Requirements for the fixed bearing housing of a grapple tine's hinge:

1. It joins two upright 25 mm steel plates whose inner faces are 110 mm apart. Their holes can be cut to suit.
2. The tine's thrust faces are 177 mm apart, centred on the plates. Leave about 0.5 mm at each end. The thrust rings are 100 mm in diameter.
3. A 59.8 mm pin turns with the tine through 72°, in two steel bushes, 70 mm outside and 55 mm long, pressed in against a stop.
4. A seal, 70 mm outside and 5 mm thick, closes each end.
5. The hinge carries 200 kN, shared by both bushes.
6. One M10×1 grease nipple, reached from below between the plates, must serve both bushes.
7. The joint is dipped in water at every grip.
8. 240 a year are needed.

The thrust faces fix the length at 176 mm. The sleeve stands 8 mm out of each plate, which gives room for a weld. The outside matches the Ø100 thrust rings and leaves 15 mm of wall round the bushes.

S355 hollow bar is turned, welded through both plates, and its seats are bored after that, so that heat cannot throw them out of line.

Each Ø70 seat is 60 mm deep: 55 for the bush and 5 for the seal. Between the seats the bore narrows to Ø64. The 3 mm step stops the bush when it is pressed in, and the space round the 59.8 mm pin becomes a grease chamber.

The nipple enters this chamber at mid-length, through a spot face in the 18 mm wall. Grease pushes outward through both bushes and carries dirt toward the seals. With 100 kN on about 48 mm of effective bush, the pressure is 35 MPa.

The part in FreeCAD (millimetres):

```python
"""Hinge sleeve, about its middle: z along the pin, y up, so that the nipple at -y looks down."""

import FreeCAD as App
import Part
from FreeCAD import Vector

LEAD = 1  # lead-in chamfer of bores and spigots
HINGE_D = 60
SLEEVE_D, SLEEVE_L, SLEEVE_WAIST = 100, 176, 64
HINGE_BUSH = (HINGE_D, 70, 55)
HINGE_SEAL_T = 5
NIPPLE_D, NIPPLE_CORE, NIPPLE_DEEP, NIPPLE_SPOT, NIPPLE_SPOT_DEEP = 10, 9, 8, 16, 1  # DIN 71412 M10x1


def turned(outline):
    """Revolves an outline of (radius, z) about z."""
    points = [Vector(r, 0, z) for r, z in outline]
    face = Part.Face(Part.makePolygon(points + points[:1]))
    return face.revolve(Vector(0, 0, 0), Vector(0, 0, 1), 360)


SLEEVE_SEAT_L = HINGE_BUSH[2] + HINGE_SEAL_T


def nipple_hole(d):
    """Through the wall of a sleeve of that diameter, from -y."""
    steps = [(NIPPLE_SPOT, NIPPLE_SPOT_DEEP), (NIPPLE_D, NIPPLE_SPOT_DEEP + NIPPLE_DEEP), (NIPPLE_CORE, d / 4)]
    return [Part.makeCylinder(step_d / 2, depth, Vector(0, -d / 2, 0), Vector(0, 1, 0)) for step_d, depth in steps]


big, seat, end = SLEEVE_D / 2, HINGE_BUSH[1] / 2, SLEEVE_L / 2
half = [(SLEEVE_WAIST / 2, end - SLEEVE_SEAT_L), (seat, end - SLEEVE_SEAT_L), (seat, end - LEAD), (seat + LEAD, end), (big - LEAD, end), (big, end - LEAD)]
sleeve = turned(half + [(r, -z) for r, z in reversed(half)])
for step in nipple_hole(SLEEVE_D):  # the nipple feeds the room between the bushes
    sleeve = sleeve.cut(step)

result = sleeve.removeSplitter()
Part.show(result)
```
